A toothed belt 15.6 mm wide runs on acetal wheels in a small glass-climbing robot. Each wheel has a flange on one side only; this part is the flange for the other, and it stays on for good.

Measure from the wheel's open end face, on its axis, with z outward. The wheel is open there: a bore of 31.6 mm, with a 0.3 mm chamfer, runs 3 mm in. The toothed rim is 37.4 mm across. The belt's outer surface lies at radius 20.7 and rolls on the glass, which the part must not touch. A fixed wall stands at z = 3. Below the axle the wheel dips through a slot in the robot's floor, whose edge stands at z = 2.9. A fixed boss of 7 mm comes in along the axis, and the wheel's hub, up to 11.6 mm across, ends at z = 0.3.

When the robot turns, the belt leans on the flange with up to 25 N. Parts run wet at about 52 rpm. 400,000 a year.

Acetal slides well on the belt's edge, doesn't mind water, and can be welded to the acetal wheel. Injection moulding suits a round piece like this at 400,000 a year.

The flange is 39.8 mm across. It covers the belt's teeth and cords but ends 0.8 mm short of the surface that rolls on the glass. At 2.5 mm thick it leaves 0.5 mm to the fixed wall and 0.4 mm to the edge of the floor's slot. The belt's 25 N acts about 3.3 mm outside the spigot; spread over 10 mm of rim, that bends it with 8 MPa, which is little for acetal.

A ring-shaped spigot, 31.5 mm across and 2.8 mm long, centres the cover in the bore, where it is welded. A plain spigot is 0.05 mm clear of the bore all round, so nothing there is pressed together to melt. This one therefore has twelve pointed ribs along its first 1.8 mm from the flange, each 0.8 mm wide and 0.3 mm high; they overlap the bore by 0.25 mm and melt into it under ultrasound, while the plain end, which is 1 mm in before the ribs touch, centres the cover. The middle is open to 13 mm, clear of hub and boss. The edge is rounded by 0.5 mm toward the belt and by 1.2 mm on the outside.

The model, in build123d:

```python
"""Wheel cover. A wheel's inboard flange; its spigot centres it in the rim, where it is welded.

z = 0 is the middle of the belt's width. The wheel's open end face is at z = -8.1, and the cover's outside faces -z."""

from build123d import *

LEAD_IN = 0.4
FLANGE_R, FLANGE_IN, FLANGE_OUT = 19.9, 8.1, 10.6
RIM_BORE_R = 15.8
WELD_RIBS, WELD_RIB_LENGTH, WELD_RIB_WIDTH, WELD_RIB = 12, 1.8, 0.8, 0.3  # the last is their height: 0.25 more than the bore has room for


def polygon(points, radius=0.0):
    area = sum(a[0] * b[1] - b[0] * a[1] for a, b in zip(points, [*points[1:], points[0]]))
    with BuildSketch() as s:
        Polygon(*(points if area > 0 else points[::-1]), align=None)
        if radius:
            fillet(s.vertices(), radius)
    return s.sketch


def revolved(points):
    """Points are (radius, z)."""
    with BuildPart() as p:
        revolve(Plane.XZ * polygon(points), Axis.Z)
    return p.part


def turned(*points, mode=Mode.ADD):
    add(revolved(points), mode=mode)


def flange(bore_r, side):
    """Rounder on the outside than toward the belt."""
    with BuildPart() as p:
        turned((bore_r, side * FLANGE_IN), (FLANGE_R, side * FLANGE_IN), (FLANGE_R, side * FLANGE_OUT), (bore_r, side * FLANGE_OUT))
        for z, radius in ((FLANGE_OUT, 1.2), (FLANGE_IN, 0.5)):
            fillet([e for e in p.edges().filter_by(GeomType.CIRCLE) if e.radius > FLANGE_R - 0.1 and abs(e.arc_center.Z - side * z) < 0.1], radius)
    return p.part


def weld_rib(root_r):
    """Pointed, and melts into the wheel's bore; its flanks run on into the spigot's wall."""
    section = polygon([(root_r + WELD_RIB, 0), (root_r - WELD_RIB, WELD_RIB_WIDTH), (root_r - WELD_RIB, -WELD_RIB_WIDTH)])
    with BuildPart() as p:
        extrude(Pos(0, 0, -FLANGE_IN) * section, WELD_RIB_LENGTH, dir=(0, 0, 1))
    return p.part


fit = RIM_BORE_R - 0.05
rib = weld_rib(fit)
with BuildPart() as p:
    add(flange(6.5, -1))
    turned((fit - 1.5, -FLANGE_IN), (fit, -FLANGE_IN), (fit, 2.4 - FLANGE_IN), (fit - LEAD_IN, 2.8 - FLANGE_IN), (fit - 1.4, 2.8 - FLANGE_IN))
    with PolarLocations(0, WELD_RIBS):
        add(rib)

result = p.part
```
